Two radars go on the nose of a rotation-moulded tank: one looks ahead, one looks down. I'd like one bracket for both.

Heights are from the ground, x from the middle, y from the aircraft's centre with the nose at −y. The tank's front is upright at y = −212 from 205 to 228 mm and leans back above that, by 12 mm at 295. It has M4 inserts at x ±27, height 221. Under the nose is a level face at 205 mm with inserts at x ±26, y = −172. The edge between the two faces is rounded to 7 mm. Distances between inserts scatter by up to 1.5 mm.

The front radar, 120 g, has a back of 80 × 66 mm centred at 264 mm and takes M3 screws from the front at x ±34, ±23 mm from its centre. The lower one, 70 g and 66 mm wide, hangs from the two inserts under the nose, and its screws pass through your part.

Wet, chemicals, rotor vibration. 1,000 a year.

The radars are light and both faces of the tank are flat, so 2 mm 5052 sheet, cut by laser, bent once and anodised, does it without a tool.

The upright plate is 80 mm wide like the radar's back. Two lobes reach down to the inserts at 221 mm, which puts those screw heads below the radar's lower edge at 231. The radar's screws come from the front and the tank is behind, so the plate has four 4.2 mm holes for self-clinching M3 nuts. They stand back into the gap that opens where the tank leans away above 228 mm.

The foot is 66 mm wide and lies under the nose, between the lower radar and the tank. A neck only 14 mm wide joins it to the plate round a 2 mm bend. Each half is screwed to the tank by itself, so the neck carries next to nothing.

All four holes to the tank are 5.5 mm for M4 screws, to take up the inserts' scatter.

The model, in FreeCAD:

```python
"""Radar bracket."""

import FreeCAD as App
import Part
from FreeCAD import Vector

CLINCH_HOLE = 4.2  # for M3 self-clinching nuts
TANK_TOP = 295
TANK_ROWS = [(TANK_TOP, 134, 200, 196, 203, 200), (228, 162, 212, 196, 219, 216), (200, 162, 212, 196, 219, 216), (140, 161, 144, 186, 171, 206), (94, 158, 90, 164, 131, 188), (70, 70, 58, 70, 80, 92)]
TANK_CLEAR = 5.5  # for the M4 screws into the tank: the distance between two of its inserts scatters by 1.5
RADAR_Z, RADAR_SCREW, RADAR_PLATE_W, RADAR_NECK = 264, (34, 23), 80, 14
RADAR_LOBE_X, RADAR_LOBE_Z, RADAR_LOBE_R, RADAR_NOTCH = 27, (221, 297), 8, 7  # the lower two lobes are screwed to the tank
RADAR_PLATE_Y = -TANK_ROWS[1][2]
RECESS_Z = 205
TERRAIN_W = 66
TERRAIN_SCREW = (26, -172)
SHEET, BEND_R = 2, 2


def both_sides(points):
    """The points, and their twins across x = 0."""
    return [*points, *((-p[0], *p[1:]) for p in reversed(points))]


def corners(x, y):
    return [(-x, -y), (x, -y), (x, y), (-x, y)]


def rod(d, z0, z1, at=(0, 0)):
    return Part.makeCylinder(d / 2, z1 - z0, Vector(*at, z0))


def brick(x0, x1, y0, y1, z0, z1):
    return Part.makeBox(x1 - x0, y1 - y0, z1 - z0, Vector(x0, y0, z0))


def prism(points, way):
    """The polygon through these points, extruded along way."""
    return Part.Face(Part.makePolygon([*points, points[0]])).extrude(way)


RADAR_BOLTS = both_sides([(RADAR_LOBE_X, RADAR_LOBE_Z[0])])


def bent_strip(y, z, end, top, half):
    """Sheet that runs down from top and then out to end; y and z are the inside of its bend."""
    section = [(y, top), (y, z), (end, z), (end, z - SHEET), (y - SHEET, z - SHEET), (y - SHEET, top)]
    strip = prism([Vector(-half, *p) for p in section], Vector(2 * half, 0, 0))
    for bend, r in ((Vector(0, y, z), BEND_R), (Vector(0, y - SHEET, z - SHEET), BEND_R + SHEET)):
        strip = strip.makeFillet(r, [e for e in strip.Edges if e.CenterOfMass.distanceToPoint(bend) < 0.01])
    return strip


TERRAIN_START, TERRAIN_END = RADAR_PLATE_Y + BEND_R + 2, TERRAIN_SCREW[1] + 14
RADAR_BRACKET_NUTS = [(x, RADAR_Z + z) for x, z in corners(*RADAR_SCREW)]


def radar_plate(neck_end, depth):
    """The upright part with its four lobes, in x and z; its neck runs down to neck_end."""
    half, (low, high), lobe, r = RADAR_PLATE_W / 2, RADAR_LOBE_Z, RADAR_LOBE_X, RADAR_LOBE_R
    foot, head, shoulder = low - r, high + r, half - lobe - r / 2
    side = [(RADAR_NECK / 2, foot), (RADAR_NECK / 2 + RADAR_NOTCH, foot + RADAR_NOTCH), (lobe - r - 1, foot + RADAR_NOTCH), (lobe - r / 2, foot), (lobe + r / 2, foot), (half, foot + shoulder),
            (half, head - shoulder), (lobe + r / 2, head), (lobe - r / 2, head), (lobe - r - 1, head - RADAR_NOTCH)]
    outline = both_sides([(RADAR_NECK / 2, neck_end), *side])
    plate = prism([Vector(x, 0, z) for x, z in outline], Vector(0, -depth, 0))
    plate = plate.makeFillet(r / 2, [e for e in plate.Edges if e.BoundBox.YLength > 1 and abs(e.CenterOfMass.x) > lobe - r])
    holes = [(TANK_CLEAR, at) for at in RADAR_BOLTS] + [(CLINCH_HOLE, at) for at in RADAR_BRACKET_NUTS]
    return plate.cut([Part.makeCylinder(d / 2, depth, Vector(x, 0, z), Vector(0, -1, 0)) for d, (x, z) in holes])


def make_radar_bracket():
    """In the product's coordinates: it stands on the tank's nose, and its foot goes under it."""
    bracket = bent_strip(RADAR_PLATE_Y, RECESS_Z, TERRAIN_END, RADAR_LOBE_Z[1] + RADAR_LOBE_R, RADAR_PLATE_W / 2)
    bracket = bracket.common(radar_plate(RECESS_Z - SHEET, 300))
    bracket = bracket.fuse(brick(-TERRAIN_W / 2, TERRAIN_W / 2, TERRAIN_START, TERRAIN_END, RECESS_Z - SHEET, RECESS_Z)).removeSplitter()
    return bracket.cut([rod(TANK_CLEAR, RECESS_Z - SHEET, RECESS_Z, at) for at in both_sides([TERRAIN_SCREW])])


result = make_radar_bracket()
Part.show(result)
```
